At the rear of a remote handling vehicle, battery, cable reel and relay cards stand on the deck. They need a wall in front and at both sides. Lengths are measured back from the wheelbase's middle, heights from the deck's top.

- Body sides: outer faces 1,060 mm apart, to be continued upward without a step.
- The tail panel wraps round from behind. Its ends meet this part 930 mm back.
- A flat lid rests on a frame at 600 mm height. A second frame stands on the deck. Both are made to fit inside this part, and carry the screws.
- The nearest unit inside is a card rack, 535 mm back and 540 mm high.
- A turning turret of 360 mm radius sweeps round the wheelbase's middle.
- It carries no load but knocks and a lid of about 13 kg.
- It is wiped with decontaminant, so no ledges or sharp corners.
- Three a year.

Three walls and two corners can be one sheet, which leaves no upright seam in front to trap dirt. I use 3 mm S235. The developed length is 860 + 2 x 155 + 2 x 339.5 = 1,849 mm, so one blank about 600 mm high does it, at some 26 kg.

The front stands 490 mm back, 130 mm clear of the turret and 42 mm in front of the rack on the inside. Both corners are rolled to a 100 mm outside radius, which wipes clean and needs no form tool.

The wall starts 0.5 mm above the deck, so the lower frame bears and not the sheet's cut edge. At the top it ends at 600 mm, level with the frame under the lid. The sides stop 0.5 mm short of the tail panel. Left open, the gap along the foot would trap dirt, and the two at the tail would also let decontaminant in to the units. I fill all three with neutral-cure silicone. Gaps this narrow are hard to fill from outside, so each painted edge gets a bead just before its joint is screwed up, and what squeezes out is wiped flush. Whoever parts a joint later cuts the silicone, and lays a new bead afterwards.

There are no holes. The two frames are welded inside, hold the thin wall to its shape and take every screw. Paint follows the welding.

CAD program (FreeCAD, mm):

```python
"""Housing. X points forward from the wheelbase's middle, so places behind it are negative; Y points left, and Z up from the ground, with the deck's top at 490."""

import math
import FreeCAD as App
import Part
from FreeCAD import Vector

BODY_HALF, NOSE_X, TAIL_X, NOSE_R, TAIL_R = 530, 950, -1020, 250, 70
DECK_Z = 490
SKIN = 3
HOUSING_X, HOUSING_R, HOUSING_H = -490, 100, 600
PZ = Vector(0, 0, 1)

RETURN = 20
SKIRT_SPAN = (TAIL_X + TAIL_R + RETURN, NOSE_X - NOSE_R - RETURN)
TOP_Z = DECK_Z + HOUSING_H


def wrap(x, radius, end, z0, z1):
    """Extrudes a panel that crosses the body at x, turns both corners and runs along the sides to an end."""
    way, inner = math.copysign(1, x - end), BODY_HALF - SKIN

    def outline(x, half, radius):
        """The edges of one side of the panel, from end to end."""
        cx, cy = x - way * radius, half - radius
        d = radius * math.sqrt(0.5)
        return [
            Part.LineSegment(Vector(end, -half, z0), Vector(cx, -half, z0)).toShape(),
            Part.Arc(Vector(cx, -half, z0), Vector(cx + way * d, -cy - d, z0), Vector(x, -cy, z0)).toShape(),
            Part.LineSegment(Vector(x, -cy, z0), Vector(x, cy, z0)).toShape(),
            Part.Arc(Vector(x, cy, z0), Vector(cx + way * d, cy + d, z0), Vector(cx, half, z0)).toShape(),
            Part.LineSegment(Vector(cx, half, z0), Vector(end, half, z0)).toShape(),
        ]

    edges = outline(x, BODY_HALF, radius)
    edges.append(Part.LineSegment(Vector(end, BODY_HALF, z0), Vector(end, inner, z0)).toShape())
    edges.extend(reversed(outline(x - way * SKIN, inner, radius - SKIN)))
    edges.append(Part.LineSegment(Vector(end, -inner, z0), Vector(end, -BODY_HALF, z0)).toShape())
    section = Part.Face(Part.Wire(edges))
    return section.extrude(PZ * (z1 - z0))


result = wrap(HOUSING_X, HOUSING_R, SKIRT_SPAN[0] + 0.5, DECK_Z + 0.5, TOP_Z)  # both 0.5 mm gaps are filled with silicone
Part.show(result)
```
